A machine's control gear is wired on the bench and then set into its cabinet as one unit. This part carries it.

- It hangs on two horizontal frame tubes, 470 mm apart in height. Each has two M5 nuts, 620 mm apart.
- To the right of the right-hand nuts there is 70 mm to a post; to the left of the left-hand ones there is over 100 mm.
- The wired unit goes in through a door opening 740 mm wide, and 523 mm high between the door's pins and its catch.
- It carries two standard 35 mm rails, each 620 mm long, with holes 590 mm apart for M5 screws.
- Devices on the upper rail are up to 125 mm high, on the lower up to 160 mm. Cables need about 100 mm between the rows.
- All the gear weighs about 8 kg.
- It must conduct well enough to be earthed at one point: an M5 stud welded to its front, 280 mm to the right of the left-hand nuts and 12 mm above the lower ones.
- Dry, closed bay; 120 a year.

A flat plate hung at four corners carries 8 kg easily, so 2 mm sheet will do. Galvanised DX51D is used bare: the zinc protects it in a dry bay and keeps the surface conductive, where paint would have to be scraped off for the earth.

It measures 700 by 498 mm. That is 40 mm beyond the fixing holes at each side, leaving 30 mm to the post, and 14 mm above and below them. It passes the door with 40 mm to spare in width and 25 mm in height.

The two rails lie 260 mm apart. With half of 125 and half of 160 mm taken off, 117 mm stays free for cables between the rows. For each rail the plate has two 7 mm holes for M5 rivet nuts, so the screws go in from the front and the plate needs no access from behind.

Four 7 mm holes fix it to the frame. The usual 5.5 mm would be too tight: such holes take up only 0.5 mm of error in the nuts' distance, and two tubes welded into a frame can easily stand 1 mm or more off. At 7 mm they take up 2 mm. A screw's head, 8.5 mm across, would hardly cover such a hole, so a large M5 washer, 15 mm across, goes under each.

One laser program cuts everything; there is no fold and no coating. The earth stud is welded on afterwards.

The part in FreeCAD (millimetres):

```python
"""Mounting plate, seen from the front: x to the right, z up from the floor. Its front is y = 0; the lower left frame nut is at x = 20, z = 250."""

import FreeCAD as App
import Part
from FreeCAD import Vector


def grid(us, vs):
    return [(u, v) for u in us for v in vs]


def both(size, middle=0):
    return middle - size / 2, middle + size / 2


def hole(d, start, end, at):
    return [Part.makeCylinder(d / 2, end - start, Vector(x, start, z), Vector(0, 1, 0)) for x, z in at]


RIVET_HOLE = 7
FRAME_HOLE = 7  # for M5 with a large washer: takes up 2 mm of error between the welded tubes
PLATE = 2
MOUNTING_X, MOUNTING_Z, MOUNTING_SCREWS = (-20, 680), (250, 720), (20, 640)
DIN_Z = (640, 380)
DIN_SCREWS = both(590)
DIN_HOLES = grid([sum(MOUNTING_X) / 2 + x for x in DIN_SCREWS], DIN_Z)

plate = Part.makeBox(
    MOUNTING_X[1] - MOUNTING_X[0],
    PLATE,
    MOUNTING_Z[1] - MOUNTING_Z[0] + 2 * 14,
    Vector(MOUNTING_X[0], 0, MOUNTING_Z[0] - 14),
)
plate = plate.makeFillet(4, [e for e in plate.Edges if abs(e.Length - PLATE) < 1e-6])
plate = plate.cut(
    hole(FRAME_HOLE, 0, PLATE, grid(MOUNTING_SCREWS, MOUNTING_Z))
    + hole(RIVET_HOLE, 0, PLATE, DIN_HOLES)
)

result = plate
Part.show(result)
```
